A loudspeaker sits in the deck of a floating rescue drone and must not let water in around it.

All sizes are about the loudspeaker's axis:

- barrel 50 mm, through a 50.4 mm hole in the plastic deck
- flange 57 mm, resting over a flat face 60.4 mm across
- a ring nut below the deck pulls the flange down by hand force
- IP67, salt water, full sun, for years without attention
- 1,000 a year

Design the seal between flange and deck.

Flange and deck are both flat, so a flat ring will do, and it needs no groove in either. Silicone stays elastic in sun and salt water. It's cut from 1 mm sheet on a steel-rule die, which costs little.

The bore is 50.4 mm, the same as the hole, so the ring slips over the 50 mm barrel and is centred by it. The outside is 60 mm. That supports the whole 57 mm flange, with 1.5 mm to spare all round, and still lies on the 60.4 mm flat.

The sealing band is (57 - 50.4) / 2 = 3.3 mm wide. The nut is tightened until the ring is about 0.8 mm thick, a squeeze of 20%.

A hand can do that only if the silicone is soft, so the sheet must be 20 Shore A, with a modulus of about 0.7 MPa. The band's shape factor is 3.3 / (2 x 1) = 1.65, and the squeeze takes about 4/3 x 0.7 x (1 + 1.65²) x 0.2 = 0.7 MPa. Over the band's 557 mm² that is about 390 N, or some 4 N m at the nut. The common 60 Shore A sheet would need five times as much and would hardly be squeezed by hand.

CAD program (CadQuery, mm):

```python
"""Speaker seal."""

import cadquery as cq

SPEAKER_HOLE = 50.4
SPEAKER_SEAL_D = 60
SPEAKER_SEAL_T = 1

result = (
    cq.Workplane("XY")
    .circle(SPEAKER_SEAL_D / 2)
    .circle(SPEAKER_HOLE / 2)
    .extrude(SPEAKER_SEAL_T)
)
```
